The battery of our garden robot sits under a lid, which you are to design. Datum: the middle of the hinge axis; x toward the free end, z up, in mm.

It turns on two 3 mm pins that enter from its sides, between 47 and 55 from the middle, and opens 74 degrees. It lies in a recess from x = -13 to 156.5 and from y = -63.5 to 57.5, with its floor at z = -13.

A flat liner closes it from below: top face at z = 7, four 2.9 screws at x = 27 and 130, y = ±27. Two posts on it, 10 x 3 at x = 140, y = ±15, reach up to z = 13.05, under the catch's trunnions. Foam under the liner pushes up with about 50 N, along lines at y = ±41. A sprung catch turns in the lid on 3.8 mm trunnions at x = 141, z = 15, y = ±15. Its button, 21 x 33, comes through at x = 123, and its toe stops under the lid's ceiling at z = 20.

Sun, rain, daily use. 50,000 a year.

What loads this lid is its own seal, which pushes up all the time, so the liner mustn't bow. Two ribs, 84 mm long, stand on it directly over the foam's long sides and carry the push into the top.

I mould it in ASA for the sun, with 3 mm walls. The top is at z = 23, which puts the ceiling at 20, where the catch's toe stops. The lid is 111 mm wide and ends 1.5 mm short of the recess.

At the hinge the top slopes down to z = 8 over two side cheeks with 3.25 mm bores for the pins. Below it the end is open between the cheeks, and their lower edge is cut away at 45 degrees, so that it clears the recess as the lid swings up.

The catch goes into two slotted bearings from below, and the liner then shuts it in, without parts of its own. The button's opening leaves at least 0.5 mm all round, and 1.5 mm toward the hinge. A star, 1.2 mm deep, marks the top.

The model, in CadQuery:

```python
"""Lid. The middle of its hinge axis lies at (13, -88.5, 202), not at the origin."""

import math
import cadquery as cq

WALL = 3
THIN_WALL = 2.5
DRAFT = 1
RIB_DRAFT = 0.5
ROOT = 0.8
PILOT = {2.9: 2.3, 3.5: 2.8, 4.2: 3.3}  # cored holes for thread-forming screws
BOSS = {2.9: 6.5, 3.5: 7.5, 4.2: 8.6}
TOP_Z = 210
LID_Y, LID_W, LID_Z, LID_TOP, LID_X, LID_END, LID_BEVEL = -88.5, 111, 190, 225, 24, 168, 5
LID_PLAN = [(LID_X, LID_Y - LID_W / 2, 22), (140, LID_Y - LID_W / 2, 14), (LID_END, -116, 14), (LID_END, LID_Y + LID_W / 2, 22), (LID_X, LID_Y + LID_W / 2, 22)]
LID_CHEEK = [(4, 170), (62, 170), (62, 219), (4, TOP_Z, 2)]
LID_HEM = [(-20, 150), (200, 150), (200, LID_Z), (15, LID_Z), (-20, 225)]
LID_STAR = [(46, -116, 2), (51, -121, 2), (70, -105, 6), (110, -105, 6), (129, -121, 2), (134, -116, 2), (116, -100, 6), (116, -77, 6),
            (137, -57, 2), (132, -52, 2), (110, -71, 6), (70, -71, 6), (51, -52, 2), (46, -57, 2), (65, -76, 6), (65, -101, 6)]
HINGE_X = 13
HINGE_Z = 202
HINGE_PIN = (3, 8)
LINER_Z, LINER_SCREWS = 206.5, [(x, LID_Y + side * 27) for x in (40, 143) for side in (-1, 1)]
LID_RIBS = [(90, LID_Y + side * 41, 84, 1.6) for side in (-1, 1)]
TRUNNION_D = 3.8
BUTTON_X = 136
BUTTON = (21, 33, 6)
CATCH_X = 154
CATCH_Z = 217
CATCH_W = 24


def lean(height, draft):
    return abs(height) * math.tan(math.radians(draft))


def rect(x, y, length, width, radius=0):
    return [(x + i * length / 2, y + j * width / 2, radius) for i, j in ((-1, -1), (1, -1), (1, 1), (-1, 1))]


def outlines(corners, levels, least=0.4):
    """One closed wire for each level (z, inset): the outline moved inward, its corners rounded about the same centres, and none to less than least."""
    points = [cq.Vector(c[0], c[1], 0) for c in corners]
    hand = math.copysign(1, sum(a.cross(b).z for a, b in zip(points, points[1:] + points[:1])))
    wires = []
    for z, inset in levels:
        bends = []
        for k, point in enumerate(points):
            a, b = (point - points[k - 1]).normalized(), (points[(k + 1) % len(points)] - point).normalized()
            turn = math.atan2(a.cross(b).z, a.dot(b))
            at = point + cq.Vector(-a.y - b.y, a.x + b.x, 0) * (hand * inset / (1 + a.dot(b))) + cq.Vector(0, 0, z)
            if len(corners[k]) < 3 or not corners[k][2]:
                bends.append([at])
                continue
            convex = hand * math.copysign(1, turn)
            radius = max(corners[k][2], least + max(convex * level[1] for level in levels)) - convex * inset
            run, rise = radius * math.tan(abs(turn) / 2), radius * (1 / math.cos(turn / 2) - 1)
            bends.append([at - a * run, at + (b - a).normalized() * rise, at + b * run])
        edges = []
        for bend, following in zip(bends, bends[1:] + bends[:1]):
            if len(bend) == 3:
                edges.append(cq.Edge.makeThreePointArc(*bend))
            edges.append(cq.Edge.makeLine(bend[-1], following[0]))
        wires.append(cq.Wire.assembleEdges(edges))
    return wires


def stack(corners, levels):
    """A solid through the outline at each level (z, inset)."""
    return cq.Workplane(obj=cq.Solid.makeLoft(outlines(corners, levels), True))


def prism(corners, z0, z1, draft=DRAFT, inset=0):
    """The outline at z0, drawn to z1 with draft."""
    return stack(corners, [(z0, inset), (z1, inset + lean(z1 - z0, draft))])


def across(profile, inset=0, y0=-300, y1=300):
    """A side view (x, z, radius), drawn through from y0 to y1."""
    wire = outlines(profile, [(-y1, inset)])[0]
    solid = cq.Solid.extrudeLinear(wire, [], cq.Vector(0, 0, y1 - y0))
    return cq.Workplane(obj=solid.moved(cq.Location(cq.Plane.named("XZ"))))


def boss(x, y, screw, face, root):
    r, height = BOSS[screw] / 2, root - face
    return cq.Workplane(obj=cq.Solid.makeCone(r, r + lean(height, DRAFT), height, cq.Vector(x, y, face)))


def pilot(x, y, screw, face, end, draft=0.25):
    """The cored hole for a thread-forming screw, with its lead-in."""
    r = PILOT[screw] / 2
    return (
        cq.Workplane("XZ")
        .polyline([(0, face), (r + 0.4, face), (r, face + 0.6), (r - lean(end - face, draft), end), (0, end)])
        .close()
        .revolve(360, (0, 0, 0), (0, 1, 0))
        .translate((x, y, 0))
    )


def lid_body(w):
    cap = stack(LID_PLAN, [(LID_Z - 5, w - 0.1), (LID_TOP - LID_BEVEL - w / 2, w + 0.5), (LID_TOP - w, LID_BEVEL + w / 2)])
    cheek = prism(rect(30, LID_Y, 80, LID_W, 2 + 1.5 * w), LID_Z - 5, LID_TOP, inset=w + 0.2).intersect(
        across([(x - 20 * bool(w) * (x < 10), z - 3.1 * bool(w) * (x < 10), *r) for x, z, *r in LID_CHEEK], w))
    if w:
        # round the level edges above the rim, and the cheek's ceiling
        cap = cap.edges().filter(
            lambda e: e.startPoint().z > LID_Z and abs(e.startPoint().z - e.endPoint().z) < 1e-4
        ).fillet(w / 2)
        cheek = cheek.faces(">Z").edges().fillet(w / 2)
    return cap.union(cheek)


def at_rib_root(edge):
    c = edge.Center()
    return abs(c.z - (LID_TOP - WALL)) < 0.01 and any(
        abs(c.x - x) < length / 2 + 1 and abs(c.y - y) < width for x, y, length, width in LID_RIBS)


TRUNNION_SEAT = CATCH_Z - TRUNNION_D / 2 - 0.05

lid = (
    lid_body(0)
    .cut(lid_body(WALL))
    .cut(across(LID_HEM))
    .cut(prism(LID_STAR, LID_TOP - 1.2, LID_TOP + 1, -10))
)
for x, y in LINER_SCREWS:
    lid = lid.union(boss(x, y, 2.9, LINER_Z + THIN_WALL, LID_TOP - 2))
for side in (-1, 1):  # bearings of the catch
    y = LID_Y + side * (CATCH_W / 2 + 3)
    lid = lid.union(prism(rect(CATCH_X, y, 10, 2.4, 0.5), TRUNNION_SEAT, LID_TOP - 2, -DRAFT))
for rib in LID_RIBS:
    lid = lid.union(prism(rect(*rib), LINER_Z + THIN_WALL, LID_TOP - 2, -RIB_DRAFT))
lid = lid.edges().filter(at_rib_root).fillet(ROOT)

lid = lid.cut(across([(CATCH_X - 2.2, CATCH_Z - 3), (CATCH_X + 2.2, CATCH_Z - 3), (CATCH_X + 2.1, CATCH_Z + 2.1, 2), (CATCH_X - 2.1, CATCH_Z + 2.1, 2)],
                     0, LID_Y - 20, LID_Y + 20))
for x, y in LINER_SCREWS:
    lid = lid.cut(pilot(x, y, 2.9, LINER_Z + THIN_WALL, LID_TOP - WALL))

button_hole = (
    cq.Workplane("XY", origin=(BUTTON_X - 0.5, LID_Y, LID_TOP - WALL - 1))
    .rect(BUTTON[0] + 2, BUTTON[1] + 1)
    .extrude(WALL + 2)
    .edges("|Z")
    .fillet(BUTTON[2] + 0.5)
)
# Bores for the two hinge pins, through both of the lid's sides
hinge_pins = cq.Workplane("XZ").moveTo(HINGE_X, HINGE_Z).circle((HINGE_PIN[0] + 0.25) / 2).extrude(300, both=True)

result = lid.cut(button_hole).cut(hinge_pins)
```
